- The moving thumb's skeleton in a cable-operated prosthetic hand. It passes the drive from the pulley on to the fingers.
- Datum: the thumb's pivot. X points to the palm side, Y to the fingertips.
- Pivot bush: 7.04 mm pressed diameter.
- Drive link's pin: 5.03 mm seat, at (-19.9, 11.5).
- Coupling link's pin: 5.03 mm seat, at (-4.4, -12.2).
- Tip cap: rubber, with a socket of 6.4 × 4.2 mm, 8 mm deep. The socket's bottom is at (42.2, 52.4) and it points 55° up from X.
- Spring coil: up to 38 mm across, centred at (-26, -27), in the same plane. The thumb swings 36° past it.
- Soft sleeve with foam round the shank: the slimmer the shank, the better the padding.
- Loads: 40 N at the pad in use, 100 N in a knock.
- Needed: 500 a year; keep it light.

All the interfaces lie in one plane, so a flat plate does the job: 4.76 mm 6061-T6, cut by laser. Bush seat and both pin seats are reamed in one jig, since their spacing sets the motion. Tumbling takes the edges off, and anodising follows.

- **Shank:** 7 to 8 mm wide, curved out toward the tip. The governing section is 7.9 × 4.76 mm, 42 mm from the pad: W = 49.5 mm³, so 100 N gives 85 MPa and 40 N gives 34 MPa, against a yield of 275 MPa. More width would only take room from the foam.
- **Heel:** a 5 mm radius round its pin reaches 13 + 5 = 18 mm from the pivot. The coil's edge is 37.5 - 19 = 18.5 mm away, so the heel passes at any angle.
- **Tip:** a tang 7 mm wide with 1 mm corners stretches the rubber socket by 0.6 mm and grips.
- **Windows:** 9.5 and 6 mm holes near the pivot save weight.

The model, in build123d:

```python
"""Thumb."""

import math
from build123d import *

def polar(radius, angle, centre=(0, 0)):
    return centre[0] + radius * math.cos(math.radians(angle)), centre[1] + radius * math.sin(math.radians(angle))


THUMB_PIVOT = (29, 70)
ARM_PIN, HEEL_PIN = polar(23, 150, THUMB_PIVOT), polar(13, 250, THUMB_PIVOT)
DIGIT_T = 4.76
BUSH_D = 7
PIN_SEAT_D = 5
THUMB_CAP = ((71.2, 122.4), 55, 6, 8.5, 8, 7)
TANG_CORNER = 1
TANG_ROOT = 3
EAR_R = 5
THUMB_OUTLINE = [(*HEEL_PIN, EAR_R), (60, 53, -27), (43.5, 100, 17)], [(29.5, 110, -26.5), (*ARM_PIN, EAR_R), (6.5, 60.5, -12)]
THUMB_WINDOWS = [(19.5, 76.5, 9.5), (35.5, 77, 6)]


def belt(circles, origin=(0, 0)):
    """The face inside a belt drawn round circles (x, y, radius), anticlockwise; a minus radius presses it in, and 0 is a corner."""
    centres = [(Vector(x - origin[0], y - origin[1]), r) for x, y, r in circles]
    runs = []
    for (a, ra), (b, rb) in zip(centres, centres[1:] + centres[:1]):
        way = (b - a).normalized().rotate(Axis.Z, -math.degrees(math.asin(round((rb - ra) / (b - a).length, 12))))
        right = way.cross(Vector(0, 0, 1))
        runs.append((a + right * ra, b + right * rb, way))
    edges = []
    for (_, end, way), (start, stop, _) in zip(runs[-1:] + runs, runs):
        if (start - end).length > 1e-6:
            edges.append(Edge.make_tangent_arc(end, way, start))
        if (stop - start).length > 1e-6:
            edges.append(Edge.make_line(start, stop))
    return Face(Wire(edges))


def tang(cap, roots=(-TANG_ROOT, -TANG_ROOT)):
    """The end of a digit that its tip cap goes over; roots: the signed radii by which it leaves the digit."""
    nose, angle, _, _, length, width = cap
    corners = [(*polar(-TANG_CORNER, angle, polar(side * (width / 2 - TANG_CORNER), angle + 90, nose)), TANG_CORNER) for side in (-1, 1)]
    first, last = ((*polar(-length - TANG_CORNER, angle, polar(side * (width / 2 - r), angle + 90, nose)), r) for side, r in zip((-1, 1), roots))
    return [first, *corners, last]


def offset_from(origin, *places):
    return [(x - origin[0], y - origin[1]) for x, y in places]


THUMB_HOLES = [(0, 0, BUSH_D), *((*p, PIN_SEAT_D) for p in offset_from(THUMB_PIVOT, ARM_PIN, HEEL_PIN))]


def thumb_outline():
    back, pad_side = THUMB_OUTLINE
    return belt([*back, *tang(THUMB_CAP, (-TANG_ROOT, TANG_ROOT)), *pad_side], THUMB_PIVOT)


def windows(pivot, circles):
    return [(x - pivot[0], y - pivot[1], diameter) for x, y, diameter in circles]


outline = thumb_outline()
thickness = DIGIT_T
holes = [*THUMB_HOLES, *windows(THUMB_PIVOT, THUMB_WINDOWS)]

with BuildPart() as piece:
    with BuildSketch():
        add(outline)
        for x, y, diameter in holes:
            with Locations((x, y)):
                Circle(diameter / 2, mode=Mode.SUBTRACT)
    extrude(amount=thickness)

result = piece.part
```
